- The soft head of a toy dart that may hit a face at 8 to 9 m/s.
- Datum: front end of the dart's hard PP shaft; distances run toward the tail. Millimetres.
- Shaft: 59 long and 3.5 across. Near its front is a neck 2.3 across from 2 to 4.5, back to full size at 5.5.
- The finished dart must be 63 long, so that it can't fit the small-parts cylinder.
- The launcher's muzzle is 5.7 across, and the head must not be able to enter it.
- The rear 45 of the shaft must stay bare for the barrel.
- Whole dart about 1 g.
- Must stay on when a child pulls or chews it; the toy standard's pull test applies.
- 100,000 a year.

A head that is pushed on can be pulled off, so this one is moulded over the shaft. TPE bonds to PP, and that bond has to hold the head: toy pull tests go up to 90 N, which over some 90 mm² of covered shaft is 1 MPa. The TPE also fills the neck, but that won't hold the head if the bond fails: the neck's shoulder is only 5.5 mm², and 90 N would press on it with about 16 MPa, far more than soft TPE stands. A loose head is small enough to choke a child, so the TPE must be a grade made to bond to PP. The pull test still has to confirm it.

The length is settled by the dart: 63 less the 59 of shaft leaves 4 mm of soft material in front of the hard end. The head reaches 9 mm back over the shaft, 13 in all, which covers the whole neck and leaves 50 mm of shaft bare.

Its shape is an egg, 8.4 across at the widest, cut flat at the rear where it is down to 5. The round front spreads a hit and has no edge. At 8.4 it can't go into the 5.7 muzzle, so the dart can't be loaded backwards. The head weighs a little under half a gram, which puts the dart's balance well forward.

The model, in FreeCAD:

```python
"""Dart tip.

z runs toward the tail from the front of the soft head, so the shaft's front end, the brief's datum, is at z = 4.
"""

import math

import FreeCAD as App
import Part
from FreeCAD import Vector

DART_L = 63
DART_D = 3.5
DART_HEAD = (8.4, 13)
COLLAR_D, COLLAR_L, COLLAR_FROM_TAIL = 5, 1.6, 15.6


def make_dart_shaft():
    """A neck near its end keys the soft tip, which is moulded over it."""
    r, collar, end = DART_D / 2, -COLLAR_FROM_TAIL, 4 - DART_L
    neck = [(r, end + 2), (r - 0.6, end + 2), (r - 0.6, end + 4.5), (r, end + 5.5)]
    points = [(0, end), (r - 0.3, end), (r, end + 0.3), *neck, (r, collar), (COLLAR_D / 2, collar), (COLLAR_D / 2, collar + 0.8), (r, collar + COLLAR_L), (r, -0.4), (r - 0.4, 0), (0, 0), (0, end)]
    profile = Part.Face(Part.makePolygon([Vector(x, 0, z) for x, z in points]))
    return profile.revolve(Vector(0, 0, 0), Vector(0, 0, 1), 360)


d, length = DART_HEAD
ellipse = Part.Ellipse(Vector(0, 0, 2 * 7.2), Vector(d / 2, 0, 7.2), Vector(0, 0, 7.2))
arc = Part.ArcOfEllipse(ellipse, math.acos((length - 7.2) / 7.2), math.pi).toShape()
rim = Vector(d / 2 * math.sqrt(1 - ((length - 7.2) / 7.2) ** 2), 0, length)
sides = Part.makePolygon([Vector(0, 0, 0), Vector(0, 0, length), rim])
profile = Part.Face(Part.Wire([arc] + sides.Edges))
tip = profile.revolve(Vector(0, 0, 0), Vector(0, 0, 1), 360)
tip = tip.cut(make_dart_shaft().translated(Vector(0, 0, DART_L)))

result = tip
Part.show(result)
```
